Two legs carry a folding camera arch over a vehicle's deck, and this is the bottom length of each, used on either side. From its pivot, 143.5 mm above the deck, it swings through 86°; it is joined to a steel pivot tube of 32 mm, to a 6 mm plate 136 mm wide that closes its inner side from 114 mm below to 25 mm above the pivot, and, 137 mm up, to a channel 140 mm deep with 38 mm flanges that leans inward by 20.3°. A push of 150 N a leg, 501 mm above the pivot, is held by lock pins in the inner plate; the part lives outdoors, and 120 are needed a year.

A channel suits all three joints: its open side takes the closing plate between its flanges, and its top continues into the upper channel. It is laser cut from 2 mm S235, folded twice and welded.

It is 140 mm deep and 38 mm wide, like the channel above. The push makes 150 x 0.501 = 75 Nm at the pivot. Flanges this far apart carry that at about 7 MPa, so strength doesn't ask for thicker sheet.

The flange tops are cut at half the lean, 10.1°, so that both channels meet in a plain mitre.

Below the pivot the leg ends at 114 mm. Its corner then swings at a radius of √(70² + 114²) = 134 mm and clears the deck by nearly 10 mm.

The web has a 32.3 mm hole for the pivot tube, and two slots of 70 x 22 mm above it.

CAD program (CadQuery, mm):

```python
"""Lower leg. A channel with the outside of its web on z = 0, the pivot at the origin and the knee toward +y."""

import math
import cadquery as cq

PIVOT_Z = 697
LEG_X, LEG_T, LEG_FLANGE, LEG_DEPTH, LEG_DOWN, KNEE_UP = 522, 2, 38, 140, 114, 137
LEG_SLOT = (70, 22)
LOWER_SLOTS = [63, 112]
BAR_TOP = 1216
BAR_HALF = 381
LEAN = math.degrees(math.atan2(LEG_X - BAR_HALF, BAR_TOP - PIVOT_Z - KNEE_UP))
THRUST_WASHER, SPRING_ROOM = (12.2, 25, 3), 26  # washer, disc springs and shim lie in the tube, under the screw's head
DISC_SPRING, DISC_SPRING_CONE, SPRING_PAIRS, SPRING_SQUEEZE = (12.2, 25, 1.5), 0.55, 4, 1.4  # DIN 2093 A 25, nested pairs in series: 5 kN, at 64 % of their travel
SPRING_FREE = SPRING_PAIRS * (2 * DISC_SPRING[2] + DISC_SPRING_CONE)
SPRING_FITTED = SPRING_FREE - SPRING_SQUEEZE
PIVOT_SHIM = (12.1, 18, 0.5)  # picked so that the upright arch starts at a pull of 120 to 140 N on the crossbar; 0.1 more on both sides adds 9 N
SPRING_SEAT = round(LEG_FLANGE - PIVOT_SHIM[2] - SPRING_FITTED - THRUST_WASHER[2], 1)
PIVOT_TUBE = [(16, 0, 0.5), (32, 0, 2), (32, 37.7, 0.5), (SPRING_ROOM, 37.7, 0.3), (SPRING_ROOM, SPRING_SEAT), (16, SPRING_SEAT, 0.3)]  # half section as (diameter, z, chamfer); the tube's weld on the inner face of the 6 mm plate is dressed flush

t, x, mitre = LEG_T, LEG_DEPTH / 2 - 2 * LEG_T, math.tan(math.radians(LEAN / 2))
top, width = KNEE_UP - t * mitre, LEG_FLANGE - 2 * t
length = top - t * mitre + LEG_DOWN

web = (
    cq.Workplane("XY")
    .polyline([(-x, -LEG_DOWN), (x, -LEG_DOWN), (x, length - LEG_DOWN), (x - 2, top), (2 - x, top), (-x, length - LEG_DOWN)])
    .close()
    .extrude(t)
)
pivot_hole = cq.Workplane("XY").circle(PIVOT_TUBE[1][0] / 2 + 0.15).extrude(t)
slots = cq.Workplane("XY").pushPoints([(0, y) for y in LOWER_SLOTS]).slot2D(*LEG_SLOT).extrude(t)
web = web.cut(pivot_hole).cut(slots)

bend = (
    cq.Workplane("YZ", origin=(-x, 0, 0))
    .moveTo(-LEG_DOWN, 0)
    .rect(length, t, centered=False)
    .revolve(90, (0, 2 * t), (1, 2 * t))
)
flange = (
    cq.Workplane("YZ", origin=(-LEG_DEPTH / 2, 0, 0))
    .polyline([
        (-LEG_DOWN, 2 * t),
        (length - LEG_DOWN, 2 * t),
        (length - LEG_DOWN - width * mitre, LEG_FLANGE),
        (-LEG_DOWN, LEG_FLANGE),
    ])
    .close()
    .extrude(t)
    .edges("|X and <Y and >Z")
    .fillet(2)
)
side = bend.union(flange)

result = web.union(side).union(side.mirror("YZ"))
```
